The first pinion of a servo's gear train sits on a 1.5 mm steel motor shaft that ends 4.1 mm above the motor's face, and carries 2.6 mN m at stall and up to 17,000 rpm. It drives a 51-tooth plastic wheel of module 0.3, 20° pressure angle and −0.4 profile shift, 9 mm away, whose 1 mm face lies 2.2 to 3.2 mm above the motor's face and which is lowered onto the pinion endways. The mesh's 0.09 mm of backlash is taken off the wheel's teeth. With the pinion fitted, the motor is pushed up through a 5 mm hole into a 4.3 mm bore; 200,000 are needed a year, running in silicone grease.

A 9 mm centre distance at module 0.3 leaves 60 teeth in all, so the pinion has nine. A profile shift of +0.4 matches the wheel and takes away most of the undercut that so few teeth would have. The tips come to 3.5 mm across, which passes the 4.3 mm bore.

The tooth force is small, 2.6 / 1.35 = 1.9 N. The thin place is the 0.35 mm between bore and tooth root. A plastic ring that thin would creep and lose its grip on the shaft, so I use free-cutting brass, turned and drilled from bar and then hobbed.

The bore is 1.48 mm, 0.02 mm tight. That stretches the ring by 0.02 / 1.5 = 1.3%, past yield but within what brass stands, so the bore has to be reamed closely.

A length of 2.2 mm gives the press fit more hold than the wheel's face alone would need. The upper tips are chamfered by 0.2 mm to let the wheel slide on.

The part in CadQuery (millimetres):

```python
"""Motor pinion. z = 0 is its lower end, 1.9 mm above the motor's face; its upper end is flush with the shaft's."""

from math import acos, cos, pi, radians, sin, tan
import cadquery as cq

STAGE_1 = 0.3, 9, 51, 0.4, 0.3
PRESSURE_ANGLE = 20
PINION_ROOT = 0.3
PINION_L, PINION_BORE, PINION_CHAMFER = 2.2, 1.48, 0.2


def polar(r, angle):
    return r * cos(angle), r * sin(angle)


def teeth(module, count, shift, root):
    """An involute spur gear's outline, with a tooth toward +x."""
    alpha, pitch_r = radians(PRESSURE_ANGLE), module * count / 2
    base_r, tip_r, root_r = pitch_r * cos(alpha), pitch_r + module * (1 + shift), pitch_r - module * (1.25 - shift)
    at_base = (pi / 2 + 2 * shift * tan(alpha)) / count + tan(alpha) - alpha
    form_r = root_r + root * module  # the root is round below this
    start_r = max(base_r, form_r)
    radii = [start_r + (tip_r - start_r) * (k / 4) ** 1.5 for k in range(5)]
    flank = [(r, at_base - tan(acos(base_r / r)) + acos(base_r / r)) for r in radii]
    step, foot = 2 * pi / count, flank[0][1]
    outline = cq.Workplane("XY").moveTo(*polar(form_r, -foot))
    for k in range(count):
        middle = k * step
        rising = [polar(r, middle - half) for r, half in flank]
        falling = [polar(r, middle + half) for r, half in reversed(flank)]
        if form_r < base_r:
            outline = outline.lineTo(*rising[0])
        outline = (
            outline.spline(rising[1:], includeCurrent=True)
            .threePointArc(polar(tip_r, middle), falling[0])
            .spline(falling[1:], includeCurrent=True)
        )
        if form_r < base_r:
            outline = outline.lineTo(*polar(form_r, middle + foot))
        outline = outline.threePointArc(polar(root_r, middle + step / 2), polar(form_r, middle + step - foot))
    return outline.close()


module, count, _, shift, _ = STAGE_1
tip_r = module * (count / 2 + 1 + shift)

chamfer = (
    cq.Workplane("XZ")
    .polyline([
        (tip_r - PINION_CHAMFER, PINION_L),
        (tip_r + PINION_CHAMFER, PINION_L - 2 * PINION_CHAMFER),
        (tip_r + PINION_CHAMFER, PINION_L),
    ])
    .close()
    .revolve(360, (0, 0, 0), (0, 1, 0))
)

result = (
    teeth(module, count, shift, PINION_ROOT)
    .extrude(PINION_L)
    .faces(">Z")
    .workplane(origin=(0, 0, 0))
    .hole(PINION_BORE)
    .cut(chamfer)
)
```
